Above the right hip of an exoskeleton, this box shelters the wires between two cable sockets and needs an opening in its top for testing that a screw can shut. From a datum midway between two M4 threads in the hip bracket, 14 mm to each side, its metal lid lies 43 mm out from the bracket's face and is held by 2.9 mm tapping screws at 39 mm to each side and 32 mm above and below. The lid's sockets, 16 mm to each side and 12 mm below the datum, reach 21 mm inward, plugs are pulled by hand, use is indoors, and 20 boxes are needed a year.

Twenty a year don't pay for a mould, so the box is laser-sintered in PA12 with walls of 2.5 mm.

The lid's screws fix the outline: 6 mm beyond them on every side gives 90 × 76 mm. A pillar in each corner takes a tapping screw in a 2.3 mm pilot hole 12 mm deep.

The box is 34 mm deep. Behind the sockets that leaves 34 − 2.5 − 21 = 10.5 mm, in which the wires turn from one socket to the other.

Two round feet, 16 mm across and 9 mm high, bridge the distance to the bracket. The M4 screws go in from inside, through floor and feet, so the lid covers their heads.

The test opening is a 2.3 mm hole through a thickened spot in the top wall, 10 mm long, so the same kind of tapping screw shuts it.

CAD program (CadQuery, mm):

```python
"""Junction box. Its origin is on the floor's outer face, 9 mm out from the datum on the hip bracket's face; Y points up, and Z away from the bracket."""

import math
import cadquery as cq

CLEAR = {3: 3.4, 4: 4.5, 5: 5.5, 6: 6.6, 8: 8.4}
JUNCTION = (90, 76, 34)
JUNCTION_GAP = 9
JUNCTION_SCREWS = [(-14, 0), (14, 0)]
CASE_WALL, CORNER_BOSS, TAPPING_PILOT = 2.5, 5, 2.3  # printed boxes; a lid's screws stand CORNER_BOSS + 1 in from each edge


def lid_screws(size):
    return [(x * (size[0] / 2 - CORNER_BOSS - 1), y * (size[1] / 2 - CORNER_BOSS - 1)) for x in (-1, 1) for y in (-1, 1)]


def case(size, height, skin):
    """An open box inside skin, with a pillar for a lid screw in each corner."""
    floor = cq.Workplane("XY", origin=(0, 0, CASE_WALL))
    pillars = (
        floor.pushPoints([(x + math.copysign(CORNER_BOSS, x), y + math.copysign(CORNER_BOSS, y)) for x, y in lid_screws(size)])
        .rect(2 * CORNER_BOSS + 8, 2 * CORNER_BOSS + 8)
        .extrude(height)
        .edges("|Z")
        .fillet(4)
    )
    room = (
        floor.rect(size[0] - 2 * CASE_WALL, size[1] - 2 * CASE_WALL)
        .extrude(height)
        .cut(pillars)
        .faces("<Z")
        .edges("|X")
        .edges("<Y or >Y")
        .fillet(CASE_WALL)
    )
    pilots = (
        cq.Workplane("XY", origin=(0, 0, height))
        .pushPoints(lid_screws(size))
        .circle(TAPPING_PILOT / 2)
        .extrude(-12)
    )
    return skin.cut(room).cut(pilots)


JUNCTION_TOP = cq.Workplane("XZ", origin=(0, JUNCTION[1] / 2, JUNCTION[2] / 2))  # a screw shuts the test hole in its top

skin = cq.Workplane("XY").rect(*JUNCTION[:2]).extrude(JUNCTION[2]).edges("|Z").fillet(3)
spacers = cq.Workplane("XY").pushPoints(JUNCTION_SCREWS).circle(8).extrude(-JUNCTION_GAP)
screw_holes = (
    cq.Workplane("XY", origin=(0, 0, -JUNCTION_GAP))
    .pushPoints(JUNCTION_SCREWS)
    .circle(CLEAR[4] / 2)
    .extrude(JUNCTION_GAP + CASE_WALL)
)

result = (
    case(JUNCTION, JUNCTION[2], skin)
    .union(spacers)
    .cut(screw_holes)
    .union(JUNCTION_TOP.circle(3.5).extrude(10))
    .cut(JUNCTION_TOP.circle(TAPPING_PILOT / 2).extrude(10))
)
```
